Water at 4,136 bar has to get from a union to a line filter on a cutting head. When the head is squared up, with the lower clamp loose, the filter end can shift by 5 mm, and that must load the joints with no more than 10 N.

Datum is the seat in the union, which the line enters from the left. The filter's seat lies 121 left, 152 behind and 238 below it, and is entered from above. Both are standard ports for 1/4 inch high-pressure tube, with 60 degree seats and collars on a left-hand thread. Clamps hold the line 57 left of the union's seat and 52 above the filter's.

Stay within 345 to the left of the datum, or the line leaves the machine's outline at the end of travel. The jet switches on and off all day.

Flexibility has to come from length, so the tube is wound into a coil. It has 11.5 turns at a mean radius of 76 mm. Its stiffness is G(D⁴ - d⁴)/(64R³n) = 0.38 N/mm, so a shift of 5 mm costs 2 N lengthwise and about 4 sideways.

The tube is 6.35 mm outside with a 2.1 mm wall. At 414 MPa inside, the hoop stress at the bore is about 520 MPa. Annealed 316 would yield, so it is cold-drawn tube sold for this pressure. Fatigue from switching is to be tested.

A pitch of 10 mm keeps neighbouring turns 3.6 mm apart. The coil reaches about 310 mm left of the union. A straight tail of 230 mm leads to the union, and the lower end turns down to the filter through one bend of 32 mm radius.

Both tips are coned to 59 degrees, so that they seal on a narrow ring in the 60 degree seats.

The model, in CadQuery:

```python
"""Pressure coil. Of cold-drawn tube that is sold for 4136 bar, coned at both ends; it lets the head be squared.

The origin lies on the coil's axis, level with the tail; the union's seat is at (230, -76, 0). x points right, y back, z up.
COIL_X, COIL_Z, COIL_DROP_X and FILTER_Z are places on the machine, and only their differences count here.
"""

import math
import cadquery as cq

COIL_X, COIL_R, COIL_TUBE, COIL_PITCH, COIL_TURNS, COIL_Z = -518, 76, 6.35, 10, 11.5, 2016  # 1/4 inch pressure tube
COIL_TAIL = 230
COIL_DROP_X = -409
COIL_BEND = 32
COIL_WALL = 2.1
FILTER_Z = 1790
FITTING_DEPTH = 12
CONE_TIP = 3.2
CONE_ANGLE = 59
CONE_L = (COIL_TUBE - CONE_TIP) / 2 / math.tan(math.radians(CONE_ANGLE / 2))

drop, reach, low = COIL_PITCH * COIL_TURNS, COIL_DROP_X - COIL_X, FILTER_Z - FITTING_DEPTH - COIL_Z
half_turn = cq.Wire.makeHelix(COIL_PITCH, COIL_PITCH / 2, COIL_R).Edges()[0]
bend_start = cq.Vector(reach - COIL_BEND, COIL_R, -drop)
bend_end = cq.Vector(reach, COIL_R, -drop - COIL_BEND)

path = cq.Wire.assembleEdges(
    [cq.Edge.makeLine(cq.Vector(COIL_TAIL, -COIL_R, 0), cq.Vector(0, -COIL_R, 0))]
    + [
        half_turn.moved(cq.Location((0, 0, -k * COIL_PITCH / 2), (180, 0, 180 * (k % 2) - 90)))
        for k in range(round(2 * COIL_TURNS))
    ]
    + [
        cq.Edge.makeLine(cq.Vector(0, COIL_R, -drop), bend_start),
        cq.Edge.makeTangentArc(bend_start, cq.Vector(1, 0, 0), bend_end),
        cq.Edge.makeLine(bend_end, cq.Vector(reach, COIL_R, low)),
    ]
)

coil = (
    cq.Workplane("YZ", origin=(COIL_TAIL, -COIL_R, 0))
    .circle(COIL_TUBE / 2)
    .circle(COIL_TUBE / 2 - COIL_WALL)
    .sweep(cq.Workplane(obj=path), isFrenet=True, transition="transformed")
)

# each plane's y axis points from the tip into the tube
wide = 2 * COIL_TUBE - CONE_TIP
for tip in (
    cq.Plane((COIL_TAIL, -COIL_R, 0), (0, 1, 0), (0, 0, 1)),
    cq.Plane((reach, COIL_R, low), (1, 0, 0), (0, -1, 0)),
):
    coil = coil.cut(
        cq.Workplane(tip)
        .polyline([(CONE_TIP / 2, -1), (wide / 2, -1), (wide / 2, 2 * CONE_L), (CONE_TIP / 2, 0)])
        .close()
        .revolve(360, (0, 0, 0), (0, 1, 0))
    )

result = coil.solids(">Z")
```
